- Holds the rear of a steel shelf above the base plate of an indoor delivery robot.
- The base plate's top is at z 89 and the shelf's underside at z 203, in mm from the floor.
- Both sheets have 6.6 mm holes on the pillar's axis, at x ±172, y 140 from the robot's centre. The base plate is 5 mm thick and the shelf 4 mm. M6 × 12 cap screws come in from below and from above.
- Load: 320 N of body and payload, plus 100 N when someone pushes the robot's top, so 420 N along the axis.
- Dry space beside the battery, with some kitchen damp.
- 3,000 a year.

The gap between the sheets fixes the length at 114 mm. Strength hardly matters: 420 N on the 173 mm² left round an M6 thread is 2.4 MPa. The diameter follows from the joint instead. A 16 mm bar gives each sheet a seat well beyond its 6.6 mm hole, so the screw clamps flat and the shelf stays square.

It is turned from free-cutting steel bar, which suits a plain cylinder with two faced ends, and zinc plated against damp. Each end has an M6 thread 12 mm deep. The screws enter 7 mm through the base plate and 8 mm through the shelf, so neither reaches the bottom. Both ends are alike and chamfered 0.5 mm, so the pillar cannot be fitted upside down.

The part in CadQuery (millimetres):

```python
"""Pillar, built about its own axis; z = 0 is its lower end, which stands on the base plate 89 mm above the floor."""

import math
import cadquery as cq

PLATE_Z = 84
PLATE_T = 5
BAND_Z = 203
SHELF_Z = BAND_Z
PLATE_TOP = PLATE_Z + PLATE_T
PILLAR_D = 16


def tan(degrees):
    return math.tan(math.radians(degrees))


PITCH = {3: 0.5, 4: 0.7, 5: 0.8, 6: 1, 12: 1.75}
BAY_H = SHELF_Z - PLATE_TOP
POST_THREAD = 12


def tapped(d, depth):
    """A blind thread with its deeper tap drill and the drill's point."""
    core, deep = d - PITCH[d], depth + 2 * PITCH[d]
    return (
        cq.Workplane("XZ")
        .polyline([
            (0, 0),
            (d / 2, 0),
            (d / 2, depth),
            (core / 2, depth),
            (core / 2, deep),
            (0, deep + core / 2 / tan(59)),
        ])
        .close()
        .revolve(360, (0, 0), (0, 1))
    )


d = PILLAR_D
length = BAY_H

thread = tapped(6, POST_THREAD)

result = (
    cq.Workplane("XY")
    .circle(d / 2)
    .extrude(length)
    .edges("%CIRCLE")
    .chamfer(0.5)
    .cut(thread)
    .cut(thread.mirror("XY", (0, 0, length / 2)))
)
```
